A 525 kg underwater vehicle gets knocked against ships' sides and its launch cage. Design the bumper for the upper part of each flank. It lies on a flat, vertical plastic side plate, 25 mm thick, with five tapped M6 holes in a level row at 210 mm pitch. From the first hole, the plate ends 79 mm astern; ahead of the last hole there are 300 mm of free plate. Openings begin 51 mm below the row and 76 mm above it. Some flush frame screws lie 7 mm below the row and may be covered. No metal may touch whatever the vehicle hits. Expect sea water, strong sun and −5 to 40 °C. We need 12 a year.

The bumper must yield, last in sun and salt, and hide its screws. EPDM stands weather and stays soft in the cold. The section is constant, so it is cut from extruded profile and only the screw seats are machined.

- **Section:** 38 mm wide at the plate and 25 mm high, tapering to a 12 mm crown. The narrow crown gives first and the wide base stiffens the push as it flattens.
- **Length:** 976 mm, running 71 mm past the first hole and 65 mm past the last. It stops 8 mm short of the plate's stern edge.
- **Screws:** 6.6 mm holes with seats 19 mm wide, 5 mm above the plate. Each M6 cap head, 6 mm high, lies on a washer 18 mm across and 1.6 mm thick, and so 12.4 mm under the crown. A screw 30 mm long reaches 23.4 mm into the plate.

The seats are wider than the 12 mm crown and cut through it at each screw. The fender can spare that: five gaps of 19 mm in 976 mm. The rubber beside each gap thins to nothing and may tear, but it doesn't hold the fender.

What does hold it is the rubber under the washers, a rim 5.7 mm wide. A bare 10 mm head over a 6.6 mm hole would grip only 1.7 mm, and a snag on the cage could pull the fender off over its screws.

The seats are deep to keep metal off the cage. With bare heads on seats 12 mm above the plate, a bar that squeezes the crown by 7 mm at a screw would touch one. Here a 40 mm bar across the fender dips 1.4 mm into the gap, and must still crush the rubber by 11 mm to reach the head.

CAD program (CadQuery, mm):

```python
"""Upper fender. x runs forward from its stern end, 71 mm astern of the first hole; z runs outward from the side plate.
The x and z in UPPER_FENDER are its place on the vehicle and aren't used here."""

import cadquery as cq

CLEAR = {3: 3.4, 4: 4.5, 5: 5.5, 6: 6.6, 8: 9, 10: 11}  # ISO 273 medium
FENDER_W, FENDER_H, FENDER_SEAT, FENDER_SINK, FENDER_PITCH = 38, 25, 5, 19, 210  # each seat takes a washer 18 x 1.6 under the head
FENDER_SECTION = [(-FENDER_W / 2, 0), (FENDER_W / 2, 0), (FENDER_W / 2, 4), (6, FENDER_H), (-6, FENDER_H), (-FENDER_W / 2, 4)]
UPPER_FENDER = dict(x=-616, z=617, length=976, holes=[71 + FENDER_PITCH * k for k in range(5)])

length = UPPER_FENDER["length"]
holes = UPPER_FENDER["holes"]

result = (
    cq.Workplane("YZ")
    .polyline(FENDER_SECTION)
    .close()
    .extrude(length)
    .copyWorkplane(cq.Workplane("XY", origin=(0, 0, FENDER_H)))
    .pushPoints([(u, 0) for u in holes])
    .cboreHole(CLEAR[6], FENDER_SINK, FENDER_H - FENDER_SEAT)
)
```
